Shaking in transport must not turn the latch cams in a pod's door. Design a spring that holds a cam at either end of its quarter turn. There are two cams per pod, so 40,000 a year.

The cam is a disc of 41 mm radius, between 6.8 and 9.8 mm above the spring's seat. Its rim has V notches 4 mm deep, whose sides rise 4 mm in 8.5, one facing the spring at each end of the turn. Two fixed pins, 4 mm across at the foot, tapering by 0.5° a side and 80 mm apart, stand on a line 43.25 mm from the cam's axis, level with it on either side. A wall lies 7 mm behind that line, and a cover holds things down at 11.2 mm.

The tool's key has 1.7 N m for the whole latch, so the spring may take only a little. No metal, and no grease.

With two pins and a thin gap, a leaf between two eyes fits best, with a V-shaped nose at mid span. It drops over the pins and needs no fastener. PEEK keeps its spring under repeated bending; it is left unfilled, since carbon would make it more brittle.

The leaf is 11 mm high, so it covers the cam's level and stays 0.2 mm under the cover. It is 1.6 mm thick at its lower edge and 1.4 mm at the upper, for draft. In the notch the nose is pressed in by about 0.7 mm. On the rim it is pushed back some 4.5 mm, which strains the leaf by 6 × 1.6 × 4.5/80² = 0.7% and still clears the wall. At the nose's tip the bend's inside radius is only 0.2 mm, which raises the strain there about 2.6 times, to 1.8%. PEEK yields near 5%, but so sharp a corner may crack under repeated bending, so a life test must show that it lasts.

As a simple beam it then pushes with about 5 N. The notch's side steepens as the cam turns, to a slope of about 0.67 at the rim, and dry friction adds some 0.3. That takes 5 × (0.67 + 0.3)/(1 − 0.67 × 0.3) × 41 mm, or 0.25 N m, about a seventh of the key's torque, which leaves most of it for the bolts. The pins also restrain the eyes and add to this, so the torque needs a test.

CAD program (CadQuery, mm):

```python
"""Detent spring."""

import math
import cadquery as cq

PLAY = 0.2
CAM_R = 41
DETENT_PRELOAD = 0.8
DETENT_X, DETENT_Y, DETENT_H, DETENT_T, DETENT_DEEP, DETENT_PIN = 43.25, 40, 11, 1.6, 4, 4
BEND_R = 1


def posts(places, d, high, draft):
    """Round bosses or cored holes: d across at the base, narrowing upward."""
    return cq.Workplane("XY").pushPoints(places).circle(d / 2).extrude(high, taper=draft)


def leaf_outline(z, thick, nose):
    """The bent leaf's closed outline at height z."""
    foot = -nose + BEND_R * math.tan(math.radians(22.5))
    # Each bend: centre, start and end angle, and +1 if its outside faces +x
    bends = [
        (-BEND_R, -foot, 0, 45, 1),
        (nose + BEND_R * math.sqrt(2), 0, 225, 135, -1),
        (-BEND_R, foot, -45, 0, 1),
    ]
    back = [(x, y, end, start, way) for x, y, start, end, way in reversed(bends)]

    half = thick / 2
    outline = cq.Workplane("XY", origin=(0, 0, z)).moveTo(half, -DETENT_Y)
    for side, turns, y_end in ((half, bends, DETENT_Y), (-half, back, -DETENT_Y)):
        for x, y, start, end, way in turns:
            r = BEND_R + way * side
            p0, p1, p2 = (
                (x + r * math.cos(math.radians(a)), y + r * math.sin(math.radians(a)))
                for a in (start, (start + end) / 2, end)
            )
            outline = outline.lineTo(*p0).threePointArc(p1, p2)
        outline = outline.lineTo(side, y_end)
        if side > 0:
            outline = outline.lineTo(-side, y_end)
    return outline.close().val()


def make_detent():
    # A leaf between two eyes; its nose presses into the cam's notch
    nose = CAM_R - DETENT_DEEP - DETENT_X - DETENT_PRELOAD + 0.6
    sections = [
        leaf_outline(z, thick, nose)
        for z, thick in ((0, DETENT_T), (DETENT_H, DETENT_T - 0.2))
    ]
    leaf = cq.Workplane(obj=cq.Solid.makeLoft(sections, True))
    eyes = [(0, DETENT_Y), (0, -DETENT_Y)]
    return (
        leaf
        .union(posts(eyes, DETENT_PIN + 3.2, DETENT_H, draft=0.5))
        .cut(posts(eyes, DETENT_PIN + PLAY, DETENT_H, draft=0.5))
    )


result = make_detent()
```
